Between a 60 mm servo and a planetary reducer stands this fixed part, 400 a year. Heights are from the motor face. The motor has a 50 pilot up to 3 high and four M5 screws on a 70 circle, at the corners. Its shaft turns a hub at 3,000 rpm and up to 1.27 N m; the hub has a 25×32×4 lip seal at 17.5 and a 20×37×9 bearing at 23 to 32. A clamp on it sweeps 41 across between 6 and 16, and its two screws, 11.5 off the axis at height 11 and facing opposite ways, must be reached by hex key. The reducer's ring body begins at 32.5, 61.5 across, with a 46 bore 8 deep to be sealed. It has four 3.4 holes on a 52 circle, a quarter turn apart and in line with the motor's sides. They lead to M3 threads at 66. Grease must stay above the seal.

The corners carry the motor's screws, so the outline is a 62 square with its corners turned to 80. I mill it from 6061-T6 bar. Spigot, bearing seat and seal seat are turned in one chucking, which keeps the hub in line with the reducer.

From the motor side come a 50 pilot bore 4 deep and a 43 chamber for the clamp. Two 8 mm holes enter it at height 11, 10 off the axis, front and back, wide enough to meet screws at 11.5. Above lie the seal's 32 seat and the bearing's 37 seat with a circlip groove.

A spigot of 45.98 by 5 enters the ring body, and an O-ring in its groove is squeezed by about 23 per cent. The M3 tie screws go in from the motor face through 6 mm counterbores 27.5 deep, so a 45 mm screw reaches the far threads. M5 threads are 12 deep. The upper shoulder is rounded R9.

The model, in CadQuery:

```python
"""Motor adapter."""

import cadquery as cq
from math import cos, dist, radians, sin

LEAD, EDGE = 0.5, 0.3  # lead-in chamfer, broken edge
CLOSE = 0.02
PITCH = {3: 0.5, 4: 0.7, 5: 0.8, 6: 1}  # ISO metric coarse
CLEAR = {3: 3.4, 4: 4.5, 5: 5.5}  # ISO 273 medium
COUNTERBORE = {3: 6, 4: 7.5, 5: 9}
B6904 = (20, 37, 9)
INPUT_SEAL = (25, 32, 4)
CIRCLIP = {17: (16.2, 1.1, 1, 2.3, 3.8), 20: (19, 1.3, 1.2, 2.6, 4), 35: (37, 1.6, 1.5, 3.4, 5.4), 37: (39, 1.6, 1.5, 3.6, 5.4)}
ADAPTER_H = 32.5
FRAME, CORNER_D, SHOULDER_R = 62, 80, 9
PILOT_D = 50
MOTOR_PILOT_H = 4
MOTOR_PCD = 70
MOTOR_THREAD = 12
ACCESS_D = 8  # holes for the key that tightens the clamp
ACCESS_Z = 11
ADAPTER_ACCESS_X = 10
CLAMP_ROOM_D = 43
CLAMP_ROOM_H = 16.5
SEAL_LIP_D = 28
Z_INPUT_SEAL = 17.5
Z_INPUT_BEARING = 23
SPIGOT_D, ADAPTER_SPIGOT_H = 46, 5
GLAND_D, GLAND_W = 43.7, 2  # groove in the spigot for a 43 x 1.5 O-ring: the cord is squeezed 23%
GLAND_LAND = 1.5  # from the spigot's end
TIE_PCD = 52
TIES = 4
TIE_SEAT = 27.5


def polar(r, angle):
    return r * cos(radians(angle)), r * sin(radians(angle))


def ring_of(pcd, count, first=0):
    return [polar(pcd / 2, first + 360 * k / count) for k in range(count)]


MOTOR_HOLES = ring_of(MOTOR_PCD, 4, 45)
TIE_HOLES = ring_of(TIE_PCD, TIES)


def core_depth(size, thread):
    """A blind thread's core hole runs three pitches further."""
    return thread + 3 * PITCH[size]


def chamfered(corners):
    """The points (diameter, z) of a half section whose corners are (diameter, z) or (diameter, z, chamfer)."""
    points = []
    for k, (d, z, *size) in enumerate(corners):
        for other in (corners[k - 1], corners[(k + 1) % len(corners)]) if size else ():
            share = size[0] / dist((d / 2, z), (other[0] / 2, other[1]))
            points.append((d + (other[0] - d) * share, z + (other[1] - z) * share))
        if not size:
            points.append((d, z))
    return points


def groove(seat, z):
    """The corners of a circlip groove that starts at z."""
    d, width = CIRCLIP[round(seat)][:2]
    return [(seat, z), (d, z), (d, z + width), (seat, z + width)]


def gland(z):
    """The corners of the O-ring groove in a spigot, whose middle is at z."""
    low, high = z - GLAND_W / 2, z + GLAND_W / 2
    return [(SPIGOT_D - CLOSE, low), (GLAND_D, low), (GLAND_D, high), (SPIGOT_D - CLOSE, high)]


ADAPTER_TOP = ADAPTER_H + ADAPTER_SPIGOT_H
ADAPTER_GLAND = ADAPTER_TOP - GLAND_LAND - GLAND_W / 2
ADAPTER_SECTION = [
    (PILOT_D, 0, LEAD), (CORNER_D, 0), (CORNER_D, ADAPTER_H), (SPIGOT_D - CLOSE, ADAPTER_H), *gland(ADAPTER_GLAND), (SPIGOT_D - CLOSE, ADAPTER_TOP, LEAD),
    (B6904[1], ADAPTER_TOP, LEAD), *groove(B6904[1], Z_INPUT_BEARING + B6904[2])[::-1], (B6904[1], Z_INPUT_BEARING),
    (INPUT_SEAL[1], Z_INPUT_BEARING, EDGE), (INPUT_SEAL[1], Z_INPUT_SEAL), (SEAL_LIP_D, Z_INPUT_SEAL), (SEAL_LIP_D, CLAMP_ROOM_H),
    (CLAMP_ROOM_D, CLAMP_ROOM_H), (CLAMP_ROOM_D, MOTOR_PILOT_H), (PILOT_D, MOTOR_PILOT_H)]

adapter = (
    cq.Workplane("XZ")
    .polyline([(d / 2, z) for d, z in chamfered(ADAPTER_SECTION)])
    .close()
    .revolve(360, (0, 0, 0), (0, 1, 0))
    .edges("%CIRCLE")
    .edges(cq.selectors.RadiusNthSelector(-1))
    .edges(">Z")
    .fillet(SHOULDER_R)
    .intersect(cq.Workplane("XY").box(FRAME, FRAME, 2 * ADAPTER_H, centered=(True, True, False)))
)

# motor screws and tie screws, from below
adapter = (
    adapter.copyWorkplane(cq.Workplane("XY"))
    .pushPoints(MOTOR_HOLES)
    .circle(5 / 2)
    .cutBlind(MOTOR_THREAD)
    .pushPoints(MOTOR_HOLES)
    .circle((5 - PITCH[5]) / 2)
    .cutBlind(core_depth(5, MOTOR_THREAD))
    .pushPoints(TIE_HOLES)
    .circle(CLEAR[3] / 2)
    .cutThruAll()
    .pushPoints(TIE_HOLES)
    .circle(COUNTERBORE[3] / 2)
    .cutBlind(TIE_SEAT)
)

# key holes: in front at x, behind at -x
adapter = (
    adapter.copyWorkplane(cq.Workplane("XZ"))
    .moveTo(ADAPTER_ACCESS_X, ACCESS_Z)
    .circle(ACCESS_D / 2)
    .cutBlind(FRAME / 2)
    .moveTo(-ADAPTER_ACCESS_X, ACCESS_Z)
    .circle(ACCESS_D / 2)
    .cutBlind(-FRAME / 2)
)

result = adapter
```
